This is the top of a mobile laboratory cabinet, on which users stand instruments.

- Datum: centre of the top, x to the right, y to the rear.
- It lies flush in a square frame opening of 540 x 540 mm, with a clear, smooth upper face. The supports below are set to suit its thickness.
- Supports run along x: 25 mm wide steel angles at y = ±120 and ±240, and a 30 mm tube at y = 0. The angles have 6.6 mm holes at x = ±200, reachable from below except at y = 240, where the roof of the cabinet's rear recess closes them off.
- A valve stand's foot lies on top at the right. Two of its M6 screws enter the deck from above at x = 255, y = -172 and 22.
- Load: 227 kg on four feet, so 557 N under one foot, anywhere.
- The cabinet holds 220 V gear, so the deck must be earthed to the painted frame.
- It must come off for service. 60 a year.

The sheet bends most under a foot midway between two supports, 120 mm apart. Taking a strip 100 mm wide, 557 x 120 / 4 = 16.7 N·m. In 3 mm steel that is 111 MPa, or about twice that at a free side edge, where only half the strip helps: 223 MPa, just under the 235 MPa yield of S235. The sheet runs on over its supports, which lowers both. In 2 mm it would be 251 MPa even away from the edge, above the yield, so the deck is 3 mm.

It is laser-cut, folded and powder coated. At 537 mm square it leaves a 1.5 mm gap all round. The front and rear edges overhang the last supports, so they are folded down 20 mm to stiffen them.

To keep the top clear, six M5 studs are pressed in flush from above at x = ±200, over the angles at y = -240, -120 and 120. Their nuts go on under the angles, and the deck lifts off once they and the stand's foot are removed. A serrated washer under each nut cuts through the angle's paint and earths the deck through its studs, which are pressed in before coating and have their threads masked.

Two 8.7 mm holes take pressed-in M6 nuts for the stand's foot.

The model, in CadQuery:

```python
"""Deck."""

import cadquery as cq

SIDES = (-1, 1)
CLINCH_HOLE = {3: 4.2, 4: 5.4, 5: 6.4, 6: 8.7}
CABINET = 600
TUBE = 30
SPAN = CABINET - 2 * TUBE
BEARER_Y = (-240, -120, 120, 240)
GAP = 1.5
PANEL_W = SPAN - 2 * GAP
DECK_W, DECK_T, DECK_LIP = PANEL_W, 3, 20
DECK_STUD_X = 200
STAND_Y = -75
FOOT_SCREW_X = 255
FOOT_SCREW_Y = 97

DECK_STUDS = [(s * DECK_STUD_X, y) for y in BEARER_Y[:3] for s in SIDES]
DECK_NUTS = [(FOOT_SCREW_X, STAND_Y + s * FOOT_SCREW_Y) for s in SIDES]

inside = (
    cq.Workplane("XY", origin=(0, 0, -DECK_LIP))
    .box(DECK_W, DECK_W - 2 * DECK_T, DECK_LIP - DECK_T, centered=(True, True, False))
    .edges("|X and >Z")
    .fillet(DECK_T)
)

deck = (
    cq.Workplane("XY", origin=(0, 0, -DECK_LIP))
    .box(DECK_W, DECK_W, DECK_LIP, centered=(True, True, False))
    .edges("|X and >Z")
    .fillet(2 * DECK_T)
    .cut(inside)
    .copyWorkplane(cq.Workplane("XY"))
    .pushPoints(DECK_STUDS)
    .hole(5, DECK_T)
    .pushPoints(DECK_NUTS)
    .hole(CLINCH_HOLE[6], DECK_T)
)

result = deck
```
